The table of a tray seeder rolls fore and aft between two side rails of 45 x 45 slotted aluminium profile. Their inner faces are 600 apart. I need the member that ties them together at each end and stops the table.

Datum: mid-length, on the side rails' centre height. At each end one M8 screw comes through the side rail on that height and reaches 19 into your part. A rubber buffer with an M6 stud stands at the datum, facing the table. The front member also carries a button bracket, with two M6 screws from below at 171 and 199 left of the datum.

Worst case is the loaded table, 15 kg, pushed by hand at 0.5 m/s into 5 mm of rubber: a peak of about 750 N. The shed is damp. The rear one must come off to let the table in.

The same 45 x 45 profile as the side rails, in 6063-T6, does this with two cuts and two threads. It lines up with them top and bottom. Its slots take M6 nuts for the buffer and the button bracket anywhere along it, so front and rear are one part with no cross holes.

It is sawn to 600, the gap between the rails. Each end is tapped M8 in the profile's 6.8 core, 24 deep, for the 19 that the screw reaches in. One screw a side makes the rear one quick to take off.

For strength, 750 N in the middle of 600 makes 113 N m. I count only the two outer faces, about 108 mm² each at 20 from the axis. They give some 3,800 mm³, or 30 MPa, well within 6063-T6.

The part in FreeCAD (millimetres):

```python
"""End rail. The origin is the datum; its length lies along z, to the right, and y is up."""

import math
import FreeCAD as App
import Part
from FreeCAD import Vector

SIDES = (1, -1)  # right, left
PROFILE, SLOT, LIP, SLOT_DEEP, SLOT_WIDE, CORE = 45, 10, 4, 14, 20, 6.8
FRAME_W = 690
SPAN = FRAME_W - 2 * PROFILE
Z = Vector(0, 0, 1)


def turned(point, angle):
    c, s = math.cos(math.radians(angle)), math.sin(math.radians(angle))
    return point[0] * c - point[1] * s, point[0] * s + point[1] * c


def drill(shape, holes):
    return shape.cut([Part.makeCylinder(d / 2, depth, at, into) for at, into, d, depth in holes])


def prism(points, length):
    corners = [Vector(x, y, -length / 2) for x, y in points]
    return Part.Face(Part.makePolygon(corners + corners[:1])).extrude(Z * length)


def rail_section():
    """Outline and corner voids of the slotted profile."""
    half, mouth, wide = PROFILE / 2, SLOT / 2, SLOT_WIDE / 2
    flank = [(half, mouth + 1), (half - 1, mouth), (half - LIP, mouth), (half - LIP, wide), (wide + 2, wide), (half - SLOT_DEEP, half - SLOT_DEEP - 2)]
    side = [(half, 1.5 - half), *[(x, -y) for x, y in flank], *flank[::-1], (half, half - 1.5), (half - 0.44, half - 0.44)]
    void = [(wide + 2.5, wide + 2.5), (half - 2, wide + 2.5), (half - 2, half - 2), (wide + 2.5, half - 2)]
    quarters = (0, 90, 180, 270)
    return [turned(p, a) for a in quarters for p in side], [[turned(p, a) for p in void] for a in quarters]


END_RAIL_HOLES = [(Vector(0, 0, s * SPAN / 2), Z * -s, 8, 24) for s in SIDES]
length = SPAN
holes = END_RAIL_HOLES

rim, voids = rail_section()
core = Part.makeCylinder(CORE / 2, length, Vector(0, 0, -length / 2))
part = prism(rim, length).cut([prism(void, length) for void in voids] + [core])
part = drill(part, holes)

result = part
Part.show(result)
```
